Closes the front of a welded aluminium tub on a solar panel cleaning robot, and carries its lifting brush head. Sizes in mm: x from the centre plane, z above the glass.

- Tub: 390 wide inside, floor top at z 83, inside bend radius 3. A rim is welded on top at z 290.
- Two hinge brackets at x ±137, z 175, each with four M5 threads on 23 × 26.
- An actuator recess, open 48 × 96 with corners of 7, is welded behind, centred on x 0, z 224.
- Four sockets with M16 × 1.5 mounting threads 8 long, at (-150, 256), (-108, 256), (-65, 245), (160, 256).
- An aerial jack with a 12.7 thread and its own nut, at (75, 245).
- Two lead clamps for M4 screws at x ±176, z 254.
- An antenna mast's bracket, 72 wide, is welded on the outside at z 260 to 278, centred on x 0.
- Loads: 750 N through the recess, about 375 N at each hinge.
- Dust, rain and sun; must seal. 200 a year.

This is a flat plate, so one laser-cut blank does nearly everything, and only the threads need a drill and tap. I choose 5052 because it welds well to the tub and recess.

The plate is 5 mm thick. That carries the hinges and gives the M16 × 1.5 sockets 3.3 turns of thread, so they screw straight into the wall and need no nuts inside. The clamps' M4 threads get seven turns.

The outline is 390 × 207 mm, with its lower corners rounded to 3 mm to follow the tub's bends. The hinge brackets get eight 5.5 mm clearance holes, with their screws put in from inside. The aerial jack has its own nut, so its hole is plain, 13.1 mm. The recess's window leaves 18 mm of plate below the rim, which keeps the top edge in one piece and takes the weld of the mast's bracket.

The model, in OpenSCAD:

```openscad
// Front wall, drawn flat: y is the height above the glass, and z runs outward from the inner face.

$fn = 96;

SIDES = [-1, 1];
CLEAR_5 = 5.5;  // clearance hole for an M5 thread
CUT_PLAY = 0.4;
TUB_X = 198;
TUB_Y = 276;
TUB_BOTTOM = 80;
TUB_TOP = 290;
WALL = 3;
FRONT_WALL = 5;
FLOOR = TUB_BOTTOM + WALL;
INSIDE_X = TUB_X - WALL;
FRONT_SOCKETS = [[-150, 256], [-65, 245], [160, 256], [-108, 256]];  // M12: Hall sensors, actuator, camera, brush motor
LEAD_CLAMPS = [for (side = SIDES) [side * 176, 254]];
FRONT_AERIAL = [75, 245];
AERIAL_THREAD = 12.7;
GLAND_THREAD = 16;
PIVOT_OUT = 18;
RECESS = [48, 96];
RECESS_Z = 224;
RECESS_CORNER = 7;
PIVOT = [-TUB_Y - PIVOT_OUT, 175];
BRACKET_SCREWS = [23, 26];
ARM = 10;
ARM_X = 132;

function corners_of(centre, width, height) =
    [for (i = SIDES, j = SIDES) [centre[0] + i * width / 2, centre[1] + j * height / 2]];

BRACKETS = [for (side = SIDES) [side * (ARM_X + ARM / 2), PIVOT[1]]];
BRACKET_HOLES = [for (at = BRACKETS, p = corners_of(at, BRACKET_SCREWS[0], BRACKET_SCREWS[1])) p];

module circles(points, diameter) {
    for (p = points)
        translate(p) circle(d = diameter);
}

// The wall's outline, with its two lower corners rounded.
module outline() {
    hull() {
        circles([for (side = SIDES) [side * (INSIDE_X - WALL), FLOOR + WALL]], 2 * WALL);
        translate([-INSIDE_X, FLOOR + WALL])
            square([2 * INSIDE_X, TUB_TOP - FLOOR - WALL]);
    }
}

module front_wall() {
    linear_extrude(FRONT_WALL)
        difference() {
            outline();
            circles(FRONT_SOCKETS, GLAND_THREAD);
            circles([FRONT_AERIAL], AERIAL_THREAD + CUT_PLAY);
            circles(LEAD_CLAMPS, 4);
            circles(BRACKET_HOLES, CLEAR_5);
            translate([0, RECESS_Z])
                offset(r = RECESS_CORNER) offset(delta = -RECESS_CORNER)
                    square(RECESS, center = true);
        }
}

front_wall();
```
